- Job: steady the free upper end of a syringe pump's 8 mm ball screw at 600 rpm. All thrust is taken at the other end, and the screw must be free to grow.
- Datum: back of the pump's face plate (x = 0), pump's mid-plane (y = 0), this plate's underside (z = 0), mm.
- Screw: axis at x -20, y 7.5. Its thread ends at z 1.5; a 6 mm journal continues to z 9.
- Bearing: 626, 19 x 6 x 6. Its inner ring needs 0.5 of air above the thread's end.
- Face plate: M3 screws at y ±16 and 3 mm dowels at y ±24, all at z 5.
- Side sheets at y ±29.5, each with an M3 screw at x -20, z 5.
- The ball nut's screw heads come within 7 of the underside.
- Quantity: one a year.

The bearing's place settles most of this. The thread ends at z 1.5 and wants 0.5 of air, so the bearing sits from z 2 to 8. I bore its seat 8 mm deep from below, which puts the outer ring against a lip at the right height and keeps everything above the moving nut. The lip is 2 mm thick, so the plate is 10. Its 15 mm opening clears the inner ring and lets the journal through.

The outer ring is a light press in 18.98 mm. The screw grows through the inner ring, a push fit on the journal, so hardly any thrust arrives here.

The plate spans 59 mm between the side sheets and is 32 deep, which leaves 2.5 mm of wall behind the seat. It is milled from 6061 and anodised. The two dowels, in reamed holes, set the seat in line with the lower bearings; the M3 threads, 7 deep, only clamp.

CAD program (build123d, mm):

```python
"""Upper plate, drawn at its height in the pump: its underside, the brief's z = 0, lies at z = 147 here."""

from build123d import *

UP = (0, 0, 1)
DOWN = (0, 0, -1)
RIGHT = (1, 0, 0)
BACK = (0, 1, 0)
HIGH = (Align.CENTER, Align.CENTER, Align.MAX)
CUT = Mode.SUBTRACT
SIDES = (-1, 1)


def at(x, y, z, axis=UP, across=None):
    """A place whose z runs along axis and whose x runs along across."""
    return Location(Plane((x, y, z), x_dir=across or (BACK if axis[0] else RIGHT), z_dir=axis))


PITCH = {2: 0.4, 3: 0.5, 4: 0.7, 5: 0.8}
LEAD_IN = 0.5
PUMP_W = 65
SIDE_T = 3
INNER_W, COLUMN_DEPTH = PUMP_W - 2 * SIDE_T, 32
VALVE_Z = 218
SCREW_X = -20
SCREW_Y = 7.5
LOWER_Z = 25
LOWER_T = 14
UPPER_Z, UPPER_T = 147, 10
BEARING_LIP = 15
UPPER_SEAT = 8
BEARING_SEAT = 18.98
DOWEL_D = 3
DOWEL_Y = 24
DOWEL_SEAT = 4.5
DOWEL_DRILL, DOWEL_DRILL_DEPTH = DOWEL_D - 0.1, DOWEL_SEAT + 0.6
LEVELS = {"lower": (LOWER_Z + LOWER_T / 2,), "upper": (UPPER_Z + UPPER_T / 2,), "housing": (VALVE_Z - 14, VALVE_Z + 14)}
FACE_TAPS = {block: [at(0, s * 16, z, RIGHT) for z in heights for s in SIDES] for block, heights in LEVELS.items()}
SIDE_TAPS = {block: [at(SCREW_X, s * INNER_W / 2, z, (0, s, 0)) for z in heights for s in SIDES] for block, heights in LEVELS.items()}
FACE_DOWELS = {block: [at(0, s * DOWEL_Y, sum(heights) / len(heights), RIGHT) for s in SIDES] for block, heights in LEVELS.items()}
BLOCK_THREAD = 7  # depth of the M3 threads in the pump's blocks


def block(x, y, z, mode=Mode.ADD):
    """A box between two values of each of x, y and z."""
    with Locations((min(x), min(y), min(z))):
        Box(*(abs(b - a) for a, b in (x, y, z)), align=Align.MIN, mode=mode)


def drilled(places, d, depth):
    with Locations(*places):
        Cylinder(d / 2, depth, align=HIGH, mode=CUT)


def tapped(places, size, depth):
    """Blind threads, drilled three pitches deeper."""
    drilled(places, size, depth)
    drilled(places, size - PITCH[size], depth + 3 * PITCH[size])


def doweled(places):
    """Blind, and reamed H7."""
    drilled(places, DOWEL_D, DOWEL_SEAT)
    drilled(places, DOWEL_DRILL, DOWEL_DRILL_DEPTH)


def rims(part, radius):
    return part.edges().filter_by(GeomType.CIRCLE).filter_by(lambda e: abs(e.radius - radius) < 1e-3)


with BuildPart() as plate:
    block((-COLUMN_DEPTH, 0), (-INNER_W / 2, INNER_W / 2), (UPPER_Z, UPPER_Z + UPPER_T))
    seat = at(SCREW_X, SCREW_Y, UPPER_Z, DOWN)
    drilled([seat], BEARING_LIP, UPPER_T)
    drilled([seat], BEARING_SEAT, UPPER_SEAT)
    chamfer(rims(plate, BEARING_SEAT / 2).sort_by(Axis.Z)[0], LEAD_IN)
    tapped(FACE_TAPS["upper"] + SIDE_TAPS["upper"], 3, BLOCK_THREAD)
    doweled(FACE_DOWELS["upper"])

result = plate.part
```
